- Leads the flux from one face of a sliding ring magnet out to the steel bore of a wheel.
- Datum: that magnet face, measured away from the magnet. The magnet is 48 mm outside, 20 mm inside, and is bonded to the keeper.
- A bronze sleeve, 19.9 mm across, centres both and stands 0.6 mm past the face.
- The wheel's bore is 48.8 mm; the keeper slides in it without touching.
- At the end of the stroke a fixed hub, 24 mm across, comes to within 2 mm of the magnet, and a circlip on it, 21.5 mm across, to within 1 mm.
- There a rubber pad, 26 to 46 mm across, stops the keeper 7 mm from the magnet.
- Greased room. Two per crawler, 200 a year.

Flux needs soft iron and a small gap, so this is a mild steel ring, 48 mm across like the magnet, with 0.4 mm to the wheel's bore all round. It is 7 mm thick, which puts its far face on the pad at the end of the stroke.

The fixed hub has to enter it there, so the bore is 24.8 mm for 6.4 mm of the depth. What remains at the magnet is a lip 0.6 mm thick with a 20 mm bore. The lip centres the keeper on the sleeve's end, and still clears the circlip by 0.4 mm.

Every surface is round about one axis, so turning does it all. Nickel plating stops rust.

The model, in FreeCAD:

```python
"""Plain keeper. z = 0 is the far face, which meets the pad; the magnet's face, the brief's datum, is at z = 7."""

import FreeCAD as App
import Part
from FreeCAD import Vector

LEAD_IN = 0.4
WHEEL_HUB_D = 24
REAR_MAGNET = (48, 20, 7)
KEEPER_W = 7


def turned(profile):
    """Revolves (radius, z) corners about z."""
    points = [Vector(r, 0, z) for r, z in profile]
    face = Part.Face(Part.makePolygon(points + points[:1]))
    return face.revolve(Vector(0, 0, 0), Vector(0, 0, 1), 360)


KEEPER_R, KEEPER_BORE_R, HUB_ROOM_R = REAR_MAGNET[0] / 2, REAR_MAGNET[1] / 2, WHEEL_HUB_D / 2 + 0.4
KEEPER_LIP = 0.6


def keeper_profile(recess):
    """Its recess, so deep from the far face, clears the fixed hub and the circlip."""
    return [(HUB_ROOM_R, 0), (KEEPER_R - LEAD_IN, 0), (KEEPER_R, LEAD_IN), (KEEPER_R, KEEPER_W), (KEEPER_BORE_R, KEEPER_W), (KEEPER_BORE_R, recess), (HUB_ROOM_R, recess)]


PLAIN_KEEPER_PROFILE = keeper_profile(KEEPER_W - KEEPER_LIP)

keeper = turned(PLAIN_KEEPER_PROFILE)

result = keeper
Part.show(result)
```
